A sensor lead runs inside each hollow fork of a pallet truck, past a moving rod. At two places per fork a cross piece must hold the lead to one side; the rod passes through one of them.

Heights are from the floor with the fork lowered, and count within the fork as it rises. Widths are from the fork's middle.

- The fork is a channel open below: inner walls at ±85 mm, underside of the top at 80, inner bend radius 5, lower edges at 15.
- The top is 5 mm thick and has two countersunk holes for M6 at ±24. Screws reach 11 mm below it.
- The rod is 28 mm across, on the middle line, with its centre between 23 and 27 high as the forks move.
- The lead is 3 mm thick and passes near ±66, 36 high, on the fork's outer side. One piece should fit left and right forks.
- Nothing may hang below the channel.
- 800 a year; dry, dusty halls.

The screws come down from the fork's top, so the rib needs threads in its upper edge. At 12 mm thick it leaves 3 mm beside an M6 thread. The threads are 13 mm deep for 11 mm of screw.

The middle is an arch 64 mm wide, rising to 52 mm. The rod's top reaches 41 mm at most, so 11 mm stays free above it and 18 mm at each side. The threads' drilled holes leave over 12 mm of metal above the arch's rounded corners.

A 12 mm hole in each leg takes the lead. Only the outer one is used. With one hole the rib would serve both forks too, turned round; with two it can't be fitted the wrong way.

The rib is 168 mm wide, so it drops in with 1 mm at each wall. It therefore does not brace the walls. Its top corners have 8 mm radii to clear the channel's bends, and its feet end 3 mm above the lower edges. S235 is laser-cut, tapped, tumbled to take the edges off beside the lead, and zinc-plated.

CAD program (CadQuery, mm):

```python
"""Fork rib, drawn lying flat: x is the width from the fork's middle, y the height from the floor, z the thickness."""

import cadquery as cq

FORK_W = 180
FORK_T = 5
FORK_TOP = 85
RIB_SCREW_Y = 24
RIB_T, RIB_LOW, RIB_ARCH, RIB_CABLE, RIB_TAP = 12, 18, (64, 52), (66, 36), (6, 13)
FORK_INSIDE = FORK_W / 2 - FORK_T
SIDE_PLAY = 1
PITCH = {3: 0.5, 4: 0.7, 5: 0.8, 6: 1, 8: 1.25, 20: 2.5}
CORE = {3: 2.5, 4: 3.3, 5: 4.2, 6: 5, 8: 6.8}
SIDES = (-1, 1)


def drill_depth(d, depth):
    """A blind thread is drilled two pitches deeper."""
    return depth + 2 * PITCH[d]


def tapped(d, depth):
    """A blind tapped hole, down from y = 0."""
    floor, core = -drill_depth(d, depth), CORE[d]
    return (
        cq.Workplane("XY")
        .polyline([(0, 0), (d / 2, 0), (d / 2, -depth), (core / 2, -depth), (core / 2, floor), (0, floor - 0.3 * core)])
        .close()
        .revolve(360, (0, 0), (0, 1))
    )


def make_fork_rib():
    half, top, arch = FORK_INSIDE - SIDE_PLAY, FORK_TOP - FORK_T, RIB_ARCH[0] / 2
    rib = (
        cq.Workplane("XY")
        .moveTo(arch, RIB_ARCH[1])
        .lineTo(arch, RIB_LOW)
        .lineTo(half, RIB_LOW)
        .lineTo(half, top)
        .lineTo(-half, top)
        .lineTo(-half, RIB_LOW)
        .lineTo(-arch, RIB_LOW)
        .lineTo(-arch, RIB_ARCH[1])
        .close()
        .extrude(RIB_T)
    )
    rib = rib.edges("|Z").filter(lambda e: abs(e.Center().y - RIB_ARCH[1]) < 0.01).fillet(16)
    rib = rib.edges("|Z and >Y").fillet(8)
    rib = rib.edges("|Z and <Y").fillet(3)
    rib = rib.cut(
        cq.Workplane("XY")
        .pushPoints([(s * RIB_CABLE[0], RIB_CABLE[1]) for s in SIDES])
        .circle(6)
        .extrude(RIB_T)
    )
    for s in SIDES:
        rib = rib.cut(tapped(*RIB_TAP).translate((s * RIB_SCREW_Y, top, RIB_T / 2)))
    return rib


result = make_fork_rib()
```
